The outermost 362 mm of a drone's left wing is a separate piece. Datum: chord plane z 0, x aft, y left from the aircraft's centreline.

- It begins at y 888, flush with a Clark Y wing, there 14.5 % thick over its skins, whose leading edge is at x -28 and trailing edge at x 90. The half span is 1,250 mm.
- The wing's skins there are 0.8 mm thick, and a plug may reach 8 mm in between them. An aileron's web, its front face at x 47, closes the rear of that room.
- A 10 mm carbon spar at x 3, z 4.5 sticks out of the wing as far as y 932.
- The tip should stall after the rest of the wing.
- Lift on it reaches about 15 N in a pull-up.
- It is the first part to touch when the wing is knocked.
- 120 a year.

To make the tip stall last, I twist it nose down, by 3° at y 1,060 and beyond. At the same time it narrows from 118 to 18 mm in chord and sweeps up by 99 mm. A shape that twists, bends and tapers at once suits sintered PA12, which also needs no tool.

The walls are 1 mm as far as y 1,110. Beyond that the section is thin, so I leave it solid; that is also where knocks land.

An 8 mm plug enters the skins and lines up the surfaces. The lift goes mainly into the spar, which sits 52 mm deep, plug included, in a 10.2 mm bore with solid material round it. The glued plug keeps the tip from turning on it.

Two openings in the inner end, a 26 x 7 mm slot and a 6 mm hole, let the powder out of the rooms behind and ahead of the spar. The part is drawn aslant, as it lies in the printer.

CAD program (FreeCAD, mm):

```python
"""Wing tip left. Here y runs to the right: the right tip is drawn, mirrored and then turned as it lies in the printer, so the left one lies at negative y."""

import math
import FreeCAD as App
import Part
from FreeCAD import Vector

GLUE = 0.1  # bond line
SKIN = 0.8
INNER = SKIN + 0.15
JOINT_Y, TIP_Y, SEMI_SPAN = 506, 888, 1250
PANEL_Y = JOINT_Y + 0.3
LEAD_X, LEAD_SWEEP = -148, 0.135
TRAIL_X, TRAIL_SWEEP = 108, -0.02
TIP = [(920, 1, -22, 90), (950, 3, -13, 92), (985, 9, 0, 96), (1030, 21, 17, 102), (1085, 40, 42, 110), (1160, 67, 76, 122), (1230, 92, 107, 134), (SEMI_SPAN, 99, 119, 137)]  # y, rise, leading and trailing edge
TIP_WALL, TIP_HOLLOW_END = 1, 1110
WASHOUT, WASHOUT_Y = 3, 1060  # the tip twists nose down by that angle at that station, so that it stalls last
TIP_LIE = (-14, 0, -4)
WING_FOIL = [(0, 0, 0), (0.5, 1.3, -1.2), (2, 2.85, -2.25), (5, 4.95, -2.9), (10, 7.05, -3.3), (16, 8.7, -3.35), (22, 9.6, -3.12), (30, 10.15, -2.8), (40, 10.2, -2.4), (50, 9.6, -2),
             (60, 8.5, -1.6), (70, 6.9, -1.2), (80, 4.9, -0.8), (90, 2.6, -0.4), (100, 0, 0)]
WING_FLANK = 0.04
TRAIL_LAND = 0.2  # half the room between the skins at the trailing edge
OUTER_SPAR_X, OUTER_SPAR_Z, OUTER_SPAR_D, OUTER_SPAR_END = 3, 4.5, 10, 932
SPIGOT = 8
AILERON_CHORD = 31
FLAP_WEB_X = -12


def block(x0, x1, y0, y1, z0, z1):
    return Part.makeBox(x1 - x0, y1 - y0, z1 - z0, Vector(x0, y0, z0))


def spline(points):
    curve = Part.BSplineCurve()
    curve.interpolate(Points=points, Parameters=[float(i) for i in range(len(points))])
    return curve.toShape()


def fair(rows, count):
    """Rows at even steps, on curves that pass through the given ones and never overshoot them."""
    steps = [math.hypot(b[0] - a[0], max(abs(v - u) for u, v in zip(a[1:4], b[1:4]))) ** 0.7 for a, b in zip(rows, rows[1:])]
    rates = [[(v - u) / h for u, v in zip(a, b)] for a, b, h in zip(rows, rows[1:], steps)]
    slopes = [rates[0], *([2 * p * q / (p + q) if p * q > 0 else 0 for p, q in zip(a, b)] for a, b in zip(rates, rates[1:])), rates[-1]]
    out = []
    for i in range(count):
        s, k = i * sum(steps) / (count - 1), 0
        while k < len(steps) - 1 and s > steps[k]:
            s, k = s - steps[k], k + 1
        t, h = s / steps[k], steps[k]
        out.append([(1 + 2 * t) * (1 - t) ** 2 * a + t * (1 - t) ** 2 * h * p + t * t * (3 - 2 * t) * b + t * t * (t - 1) * h * q for a, b, p, q in zip(rows[k], rows[k + 1], slopes[k], slopes[k + 1])])
    return out


def foil(table, lead, trail, depth):
    """Upper and lower side of a section as (x, height) from nose to tail, depth under the outer face."""
    chord, sides = trail - lead - 2 * SKIN, []
    for column, way in ((1, 1), (2, -1)):
        line = [(lead + SKIN + row[0] * chord / 100, row[column] * chord / 100 + way * TRAIL_LAND * (row[0] > 0)) for row in table]
        side = [(lead + depth, 0)]
        for before, (x, h), after in zip(line, line[1:], [*line[2:], line[-1]]):
            slope = math.atan2(after[1] - before[1], after[0] - before[0])
            side.append((x - way * (SKIN - depth) * math.sin(slope), h + way * (SKIN - depth) * math.cos(slope)))
        side[-1] = (trail - depth, side[-1][1]) if depth < SKIN else (side[-1][0], way * max(way * side[-1][1], 0.7 * TRAIL_LAND))
        sides.append(side)
    return sides


def wing_edges(y):
    return LEAD_X + LEAD_SWEEP * y, TRAIL_X + TRAIL_SWEEP * y


def wing_foil(y, depth=0.0):
    return foil(WING_FOIL, *wing_edges(y), depth)


def foil_wire(sides, y, rise=0.0):
    """A section across y."""
    upper, lower = [[Vector(x, y, h + rise) for x, h in side] for side in sides]
    return Part.Wire([spline(upper), Part.makeLine(upper[-1], lower[-1]), spline(lower[::-1])])


def loft(wires, ruled=False):
    return Part.makeLoft(wires, True, ruled, False, 8)


def wing(depth, *stations):
    """The wing's body about its chord plane, depth under the outer face."""
    return loft([foil_wire(wing_foil(y, depth), y) for y in stations], ruled=True)


def hinge_frame(trail, y, chord, flank, sweep):
    """The frame of a control surface: on the underside, one flap chord ahead of the trailing edge."""
    along = Vector(sweep, 1, 0).normalize()
    aft = Vector(1, -sweep, flank).normalize()
    edge = Vector(trail, y, -TRAIL_LAND - SKIN + SKIN * flank)
    return App.Placement(edge - aft * chord, App.Rotation(aft, along, aft.cross(along), "XYZ"))


def aileron_frame():
    y = (PANEL_Y + TIP_Y) / 2
    return hinge_frame(wing_edges(y)[1], y + AILERON_CHORD * abs(TRAIL_SWEEP), AILERON_CHORD, WING_FLANK, TRAIL_SWEEP)


def behind(frame, x):
    """All that lies aft of x in a hinge's frame."""
    return block(x, x + 200, -700, 700, -50, 50).transformed(frame.toMatrix())


def span_hole(d, x, z, y0, y1):
    return Part.makeCylinder(d / 2, y1 - y0, Vector(x, y0, z), Vector(0, 1, 0))


def tip_lie(side):
    turn = App.Rotation(Vector(1, 0, 0), side * TIP_LIE[0]) * App.Rotation(Vector(0, 0, 1), side * TIP_LIE[2])
    return App.Placement(Vector(0, 0, 0), turn)


def tip_foil(y, lead, trail, depth):
    """A section of the tip, washed out about its quarter chord."""
    slope = math.tan(math.radians(WASHOUT * min((y - TIP_Y) / (WASHOUT_Y - TIP_Y), 1)))
    return [[(x, h + slope * (x - lead - (trail - lead) / 4)) for x, h in side] for side in foil(WING_FOIL, lead, trail, depth)]


def make_wing_tip_right():
    y0 = TIP_Y + 0.2
    rows = fair([(y0, 0, *wing_edges(y0)), *TIP], 13)

    spigot = wing(INNER, TIP_Y - SPIGOT, y0 + 1)
    spigot = spigot.cut(behind(aileron_frame(), FLAP_WEB_X - GLUE))

    hollow = loft([foil_wire([side[:-2] for side in tip_foil(y, lead, trail, TIP_WALL)], y, rise) for y, rise, lead, trail in rows[:11]])
    hollow = hollow.common(block(-100, 200, y0 + 2.5, TIP_HOLLOW_END, -20, 80))
    hollow = hollow.cut(block(OUTER_SPAR_X - 6.3, OUTER_SPAR_X + 6.3, 0, OUTER_SPAR_END + 2, -20, 40))

    tip = loft([foil_wire(tip_foil(y, lead, trail, 0), y, rise) for y, rise, lead, trail in rows])
    tip = tip.fuse(spigot)
    tip = tip.cut(hollow)
    tip = tip.cut(span_hole(OUTER_SPAR_D + 2 * GLUE, OUTER_SPAR_X, OUTER_SPAR_Z, 0, OUTER_SPAR_END))
    window = block(OUTER_SPAR_X + 10, OUTER_SPAR_X + 36, 0, y0 + 4, 1, 8)
    window = window.makeFillet(3, [e for e in window.Edges if e.Length > 100])
    tip = tip.cut(window)
    return tip.cut(span_hole(6, OUTER_SPAR_X - 14, OUTER_SPAR_Z - 1, 0, y0 + 4))


piece = make_wing_tip_right()

other = piece.mirror(Vector(0, 0, 0), Vector(0, 1, 0))

result = other.transformed(tip_lie(-1).toMatrix())
Part.show(result)
```
